- Turns a lead screw's push into the bending of a prosthetic thumb.
- Datum: the point where the screw's axis crosses the nut's own cross axis.
- Screw: No. 6-32 UNC, stainless steel, greased; the nut travels about 13 mm along it. With the thumb fully bent, the screw ends 1.9 mm past the datum.
- Fork: two cheeks of aluminium 7075-T6, greased, each 2.2 mm thick, with 6.6 mm between them. Each has a slot 3.1 mm wide, open at its outer end, in which the nut turns and slides through ±30°.
- Guides: two ears of the same aluminium outside the fork, from 11.3 mm apart to 16 mm over all, with slots 3.1 mm wide along the screw, open toward its free end. They keep side load off the screw.
- Load: 200 N in a working grip, 300 N at most.
- Nothing may stand out beyond the ears.
- 600 a year.

The nut slides on a stainless screw and in the fork at the same time, so I make it from phosphor bronze, which runs well on the greased screw. Fork and guides are aluminium, which scores when it runs dry, so both need grease too. It is a turned bar with a cross thread: a 7 mm barrel between two 3 mm trunnions, 15.4 mm over all. At 16 mm it would be as long as the ears are wide, which leaves no margin: the nut has 0.1 mm of side play in the fork, and the fork 0.15 mm between the ears, so an end could stand out beyond the ears by up to 0.25 mm. At 15.4 mm each end lies 0.3 mm inside, and still 0.05 mm when all the play lies on one side.

The barrel is 6.4 mm long and has 0.1 mm of play at each cheek. The 7 mm diameter gives the screw about eight turns of thread, and 1.4 mm of wall stays on either side of the hole. With the thumb fully bent the screw ends inside the nut, and about six turns are left. Each has 4.1 mm² of flank, so at 300 N they bear 300 / (6 × 4.1) = 12 MPa, which greased bronze takes at the slow end of a grip.

Each trunnion passes through the fork and on into the guide. At 300 N it presses on its cheek with 150 / (3 × 2.2) = 23 MPa in the middle of the travel, and with 150 / (3 × 2.2 × cos 30°) = 26 MPa at the ends, where the slot leans. The load acts 1.2 mm from the barrel, so in the middle of the travel the trunnion bends with 150 × 1.2 / 2.65 = 68 MPa, which leaves reserve for the guides' side load at the ends. The trunnions go into the slots sideways, through the slots' open ends; chamfers of 0.3 mm only take the sharp edges off the nut.

The model, in OpenSCAD:

```openscad
// Trunnion nut.

$fn = 96;

LEAD_IN = 0.3;
SCREW_D = 3.505;
BRACKET_GAP = 6.6;
TRUNNION_D = 3;
BARREL_D = 7;
FRAME_W = 16;

BARREL_L = BRACKET_GAP - 0.2;
TRUNNION_SPAN = FRAME_W - 0.6;  // over all; the side play of 0.25 can't push an end out beyond the ears
TRUNNION_PROFILE = [
    [TRUNNION_D / 2 - LEAD_IN, -TRUNNION_SPAN / 2],
    [TRUNNION_D / 2, LEAD_IN - TRUNNION_SPAN / 2],
    [TRUNNION_D / 2, -BARREL_L / 2],
    [BARREL_D / 2, -BARREL_L / 2],
    [BARREL_D / 2, BARREL_L / 2],
    [TRUNNION_D / 2, BARREL_L / 2],
    [TRUNNION_D / 2, TRUNNION_SPAN / 2 - LEAD_IN],
    [TRUNNION_D / 2 - LEAD_IN, TRUNNION_SPAN / 2]
];

// A turned shape from its outer profile of (radius, z) corners, listed from low z to high.
module turned_piece(outside) {
    rotate_extrude()
        polygon(concat(outside, [[0, outside[len(outside) - 1][1]], [0, outside[0][1]]]));
}

difference() {
    turned_piece(TRUNNION_PROFILE);
    rotate([90, 0, 0])
        cylinder(d = SCREW_D, h = 10, center = true);
}
```
